This piece joins a carbon foot to the leg of a 150 kg user, who runs and bathes in the sea.

Datum: the pyramid's axis, at the level of the main leaf's top end. Above, it fits the modular receiver: a pyramid 16 mm across its flats at the top, leaning 15 degrees, about 10.5 mm tall over a dome of 25 mm radius. Four set screws pull the receiver down onto the dome.

The leaf stands 13.5 mm behind the axis, parallel to it, 8.5 mm thick and 34 mm wide at its end. An M10 and an M8 bolt come from behind, 11 and 36 mm below the datum, and reach 20.5 and 15.9 mm past the leaf. The leaf bends just below the clamp.

Running brings 2,944 N down the shank, or 459 N m from the toe. The front carries a label 38 mm long, 21.4 to 19.2 mm wide and 1 mm thick. 2,000 a year.

The leaf's end should carry the user's weight, not the bolts. A lip 29 mm wide reaches 7 mm over it: 2,944 N on about 200 mm² is 15 MPa. It also squares the leaf.

The pyramid's neck is only 12.3 mm across and is the tightest section, so its root has 3.2 mm fillets. With the dome seated it is estimated at 420 MPa in running, still to be tested. Ti-6Al-4V yields at 830 MPa and stands salt water.

The blank is upset forged, which gathers metal for the 40 mm collar over a 30 mm body. It is then machined all over, since receiver and leaf need true faces.

The body runs 49 mm down the leaf, and its lower edge is rounded by 3 mm to spare the leaf as it bends. Both threads run through and end behind the label's recess. Hollow flanks and a 12 mm deep pocket between the threads save weight.

CAD program (CadQuery, mm):

```python
"""Pyramid adapter."""

from math import acos, atan2, cos, hypot, radians, sin, tan
import cadquery as cq

PYRAMID_TOP = 25
PYRAMID_ROOT = 14.5
PYRAMID_FLATS = 16
PYRAMID_LEAN = 15
PYRAMID_D = 20
PYRAMID_CHAMFER = 1.8
CENTRE_HOLE_D, CENTRE_HOLE_DEPTH = 5, 2.5  # it ends well above the neck
DOME_R, DOME_CENTRE = 25, -8.5
COLLAR_D, COLLAR_TOP, COLLAR_BOTTOM = 40, 7, -4
BROW_W, BROW_Y, BROW_BOTTOM, BROW_R = 21.5, -22.8, 0.3, 2
LIP_W, LIP_Y, LIP_R, LIP_BLEND = 29, 20.5, 3, 6.5  # the forefoot spring's end seats under it, which squares the leaf and takes the user's weight
BODY_W, BODY_BACK, BODY_BOTTOM = 30, 13.5, -49
FOOT_Y, FOOT_SHOULDER, FOOT_TOP, FOOT_CORNER, FOOT_EDGE = -8.5, -43.5, -40, 4, 3
FRONT_LEAN = 14
FRONT = cq.Plane(
    origin=(0, -10, -22.5), xDir=(1, 0, 0), normal=(0, -cos(radians(FRONT_LEAN)), -sin(radians(FRONT_LEAN)))
)  # middle of the front face; Z points out of it
FRONT_L = 37
BLEND_R = 3.2
FLANK_X, FLANK_BOTTOM, FLANK_BACK, FLANK_CORNER, FLANK_FILLET = 12.8, -41.5, (12.5, 11.5), 5.5, 4
BEVEL, BEVEL_L = 1.2, 29  # between the front and each flank
BEVEL_ROOT = FRONT.location * cq.Location((FLANK_X - 1.5 * BEVEL, 0, BEVEL / 2), (0, 90, 0))
COVER_L, COVER_W, COVER_R, COVER_T, COVER_PLAY = 38, (21.4, 19.2), 3, 1, 0.3
LIGHTENING_W, LIGHTENING_L, LIGHTENING_R, LIGHTENING_DEPTH, LIGHTENING_AT = 15, 8, 3.5, 12, -2.5  # a pocket behind the cover, between the threads
BOLTS = [(-11, 10, 1.5, 40, 10.2), (-36, 8, 1.25, 35, 8.2)]
ACROSS = 50  # reaches past both sides of the foot


def outline(corners):
    """A face with corners (u, v, radius); a radius of 0 stays sharp."""
    points = [c[:2] for c in corners]
    sketch = cq.Sketch().polygon([*points, points[0]])
    for u, v, radius in corners:
        if radius:
            sketch = sketch.reset().vertices(cq.NearestToPointSelector((u, v, 0))).fillet(radius)
    return sketch.reset()


def both_sides(half):
    """Corners of one half, followed by their mirror images."""
    return half + [(-x, y, radius) for x, y, radius in reversed(half)]


def collar():
    """Round under the dome, with the brow in front and the lip that covers the forefoot spring's end."""
    radius, brow_x, lip_x = COLLAR_D / 2, BROW_W / 2, LIP_W / 2
    angle = atan2(BROW_Y, brow_x) + acos(radius / hypot(brow_x, BROW_Y))
    touch_x, touch_y = radius * cos(angle), radius * sin(angle)
    lip_root = (radius**2 - lip_x**2) ** 0.5
    return (
        cq.Workplane("XY", origin=(0, 0, COLLAR_BOTTOM))
        .moveTo(-brow_x, BROW_Y)
        .lineTo(brow_x, BROW_Y)
        .lineTo(touch_x, touch_y)
        .threePointArc((radius, 0), (lip_x, lip_root))
        .lineTo(lip_x, LIP_Y)
        .lineTo(-lip_x, LIP_Y)
        .lineTo(-lip_x, lip_root)
        .threePointArc((-radius, 0), (-touch_x, touch_y))
        .close()
        .extrude(COLLAR_TOP - COLLAR_BOTTOM)
        .edges("|Z").edges(">>Y[-2]").fillet(LIP_BLEND)
        .edges("|Z").edges(">Y").fillet(LIP_R)
        .edges("|Z").edges("<Y").fillet(BROW_R)
    )


def front_point(along):
    point = FRONT.toWorldCoords((0, along, 0))
    return point.y, point.z


FRONT_LINE = [(BROW_Y - 1.7, BROW_BOTTOM + 1, 0), (*front_point(FRONT_L / 2), BLEND_R), (*front_point(-FRONT_L / 2), BLEND_R), (FOOT_Y - 1, FOOT_SHOULDER - 1, 0)]
FLANK_LINE = [(-COLLAR_D, COLLAR_BOTTOM, 0), (FLANK_BACK[0], COLLAR_BOTTOM, FLANK_CORNER), (FLANK_BACK[1], FLANK_BOTTOM, FLANK_CORNER), (-COLLAR_D, FLANK_BOTTOM, 0)]
PYRAMID_LINE = [(PYRAMID_FLATS / 2 + tan(radians(PYRAMID_LEAN)), PYRAMID_TOP + 1, 0),
                (PYRAMID_FLATS / 2 - (PYRAMID_TOP - PYRAMID_ROOT) * tan(radians(PYRAMID_LEAN)), PYRAMID_ROOT, BLEND_R), (PYRAMID_D / 2 + 2, PYRAMID_ROOT, 0)]
FOOT_OUTLINE = both_sides([(BODY_W / 2, FOOT_Y, FOOT_CORNER), (BODY_W / 2, BODY_BACK, 0)])


def dome_height(radius):
    return DOME_CENTRE + (DOME_R**2 - radius**2) ** 0.5


def dome_radius(height):
    return (DOME_R**2 - (height - DOME_CENTRE) ** 2) ** 0.5


def cover_corners(play):
    (top, bottom), half = COVER_W, COVER_L / 2 + play
    return both_sides([(bottom / 2 + play, -half, COVER_R + play), (top / 2 + play, half, COVER_R + play)])


def lightening_corners():
    return both_sides([(LIGHTENING_W / 2, LIGHTENING_AT + end * LIGHTENING_L / 2, LIGHTENING_R) for end in (-1, 1)])


def flank_hollow():
    return (
        cq.Workplane("YZ", origin=(FLANK_X, 0, 0))
        .placeSketch(outline(FLANK_LINE))
        .extrude(COLLAR_D / 2)
        .faces("<X").edges().fillet(FLANK_FILLET)
    )


def flank_bevel():
    """A V-groove along the edge between the front and one flank, which runs out at both ends."""
    cone = cq.Solid.makeCone(0, 2 * BEVEL, 2 * BEVEL)
    ends = (
        cq.Workplane("XY")
        .pushPoints([(0, -BEVEL_L / 2), (0, BEVEL_L / 2)])
        .eachpoint(lambda loc: cone.moved(loc))
    )
    groove = (
        cq.Workplane("XZ", origin=(0, BEVEL_L / 2, 0))
        .polyline([(0, 0), (2 * BEVEL, 2 * BEVEL), (-2 * BEVEL, 2 * BEVEL)])
        .close()
        .extrude(BEVEL_L)
        .union(ends)
    )
    return cq.Workplane(obj=groove.val().moved(BEVEL_ROOT))


# Turned dome and pyramid blank, then the four flats
neck, rim = (PYRAMID_D / 2, dome_height(PYRAMID_D / 2)), (dome_radius(COLLAR_TOP), COLLAR_TOP)
middle = (neck[0] + rim[0]) / 2
adapter = (
    cq.Workplane("XZ")
    .moveTo(*rim)
    .lineTo(0, COLLAR_TOP)
    .lineTo(0, PYRAMID_TOP)
    .lineTo(neck[0] - PYRAMID_CHAMFER, PYRAMID_TOP)
    .lineTo(neck[0], PYRAMID_TOP - PYRAMID_CHAMFER)
    .lineTo(*neck)
    .threePointArc((middle, dome_height(middle)), rim)
    .close()
    .revolve(360, (0, 0, 0), (0, 1, 0))
)
flat = (
    cq.Workplane("XZ", origin=(0, PYRAMID_D, 0))
    .placeSketch(outline([*PYRAMID_LINE, (PYRAMID_LINE[-1][0], PYRAMID_TOP + 1, 0)]))
    .extrude(2 * PYRAMID_D)
)
for turn in range(0, 360, 90):
    adapter = adapter.cut(flat.rotate((0, 0, 0), (0, 0, 1), turn))

# Collar, body and foot; the foot's rounded edge spares the leaf as it bends
behind = cq.Workplane("XY", origin=(0, BODY_BACK, -ACROSS)).box(ACROSS, ACROSS, ACROSS, centered=(True, False, False))
body_front = FRONT_LINE[1][0] - 3
body = cq.Workplane("XY", origin=(0, body_front, FOOT_TOP)).box(
    BODY_W, BODY_BACK - body_front, COLLAR_BOTTOM - FOOT_TOP, centered=(True, False, False)
)
foot = (
    cq.Workplane("XY", origin=(0, 0, BODY_BOTTOM))
    .placeSketch(outline(FOOT_OUTLINE))
    .extrude(FOOT_TOP - BODY_BOTTOM)
)
adapter = (
    adapter.union(collar())
    .cut(behind)
    .union(body)
    .union(foot)
    .faces("<Z").edges().fillet(FOOT_EDGE)
)

# Sloping front, hollow flanks, recess for the cover
front = (
    cq.Workplane("YZ", origin=(-ACROSS, 0, 0))
    .placeSketch(outline([*FRONT_LINE, (-ACROSS, FRONT_LINE[-1][1], 0)]))
    .extrude(2 * ACROSS)
)
adapter = adapter.cut(front)
for tool in (flank_hollow(), flank_bevel()):
    adapter = adapter.cut(tool).cut(tool.mirror("YZ"))
recess = (
    cq.Workplane(FRONT)
    .workplane(offset=-COVER_T)
    .placeSketch(outline(cover_corners(COVER_PLAY)))
    .extrude(10)
)
lightening = (
    cq.Workplane(FRONT)
    .workplane(offset=-LIGHTENING_DEPTH)
    .placeSketch(outline(lightening_corners()))
    .extrude(LIGHTENING_DEPTH)
)
adapter = adapter.cut(recess).cut(lightening)

# Threads for the shank bolts run through, behind the cover
for z, thread, *_ in BOLTS:
    adapter = adapter.cut(
        cq.Workplane("XZ", origin=(0, BODY_BACK, z)).circle(thread / 2).extrude(BODY_BACK - BROW_Y - 6)
    )
adapter = adapter.cut(
    cq.Workplane("XY", origin=(0, 0, PYRAMID_TOP)).circle(CENTRE_HOLE_D / 2).extrude(-CENTRE_HOLE_DEPTH)
)

result = adapter
```
